- The drum from which four spring tapes unwind together to become a satellite's sail booms.
- Tapes: stainless, 16 × 0.1 mm, seven turns each, wound into one another. Each layer builds up 0.125. The full coil must end at radius 27.5, where the tapes leave. Each root is held by an M2 pan-head screw, head 1.6 high.
- Bearings: two thin ball bearings, 30 × 37 × 4, at the drum's ends. A spacer holds their inner rings 8 mm apart.
- The spacer has a drum 34.4 across and 6 long. Grease of 5 Pa s between it and the hub must give about 3 N mm s of damping.
- In storage a 2.5 mm pin at radius 21.25 holds the hub against 24 N mm. A pin spanner winds it from the same face. An M2.5 × 20 screw, put through the hub from that face at the same radius, then locks it to the deck behind until it is on the pin.
- Vacuum, -20 to +30 °C.
- Two a year.

Four tapes of seven turns make 28 layers, or 3.5 mm, so the drum's radius is 24. There the tape's surface strain is 0.1/48 = 0.21%, about 400 MPa from winding, which spring strip bears. I turn the hub from 7075, 16 mm high like the tape.

Four flats at 21.5 take the roots. A screw head on its tape ends at 23.2, under the coil. The flats' edges are rounded to 10 mm, so the tape isn't creased there.

The 35 mm bore leaves 0.3 of grease: 2π × 17.35³ × 6 × 5e-6 / 0.3 = 3.3 N mm s.

The bearing seats are 37.02, a slip fit for retaining compound, because a press fit would take up the thin rings' play. The lower seat is 0.4 deeper, so the waist is 7.6 against 8 between the rings and can't brace the bearings against each other.

Four 3.4 mm holes at radius 21.25 serve pin, spanner and locking screw, with 1 mm of wall on either side. They go right through, for the screw.

The model, in CadQuery:

```python
"""Boom hub. Each tape's root is screwed to a flat, whose rounded edges ease the tape onto the drum."""

import cadquery as cq

LEAD_IN = 0.3
HUB_R, HUB_FLAT, HUB_LOBE, HUB_H, HUB_BORE = 24, 21.5, 10, 16, 35
BEARING_D = 37
BEARING_W = 4
BEARING_FLOAT = 0.4  # the lower outer ring is bonded this far off its shoulder, so the hub's waist can't brace the two bearings against each other
WINDING_R = 21.25
WINDING_D = 3.4

HUB_SEAT_R = (BEARING_D + 0.02) / 2  # a slip fit for retaining compound: a press would take the thin bearings' play

lobes = (
    cq.Workplane("XY")
    .circle(HUB_R)
    .extrude(HUB_H)
    .intersect(cq.Workplane("XY").rect(2 * HUB_FLAT, 2 * HUB_FLAT).extrude(HUB_H))
    .edges("|Z")
    .fillet(HUB_LOBE)
)
screw_holes = (
    cq.Workplane("YZ", origin=(0, 0, HUB_H / 2))
    .circle(2 / 2)
    .extrude(HUB_R, both=True)
)

hub = (
    cq.Workplane("XY")
    .circle(HUB_R)
    .circle(HUB_BORE / 2)
    .extrude(HUB_H)
    .faces(">Z")
    .workplane()
    .circle(HUB_SEAT_R)
    .cutBlind(-BEARING_W)
    .faces("<Z")
    .workplane()
    .circle(HUB_SEAT_R)
    .cutBlind(-(BEARING_W + BEARING_FLOAT))
    .faces("<Z or >Z")
    .edges()
    .chamfer(LEAD_IN)
    .intersect(lobes)
    .cut(screw_holes)
    .cut(screw_holes.rotate((0, 0, 0), (0, 0, 1), 90))
    .faces(">Z")
    .workplane(origin=(0, 0, 0))
    .polarArray(WINDING_R, 45, 360, 4)
    .hole(WINDING_D)
)

result = hub
```
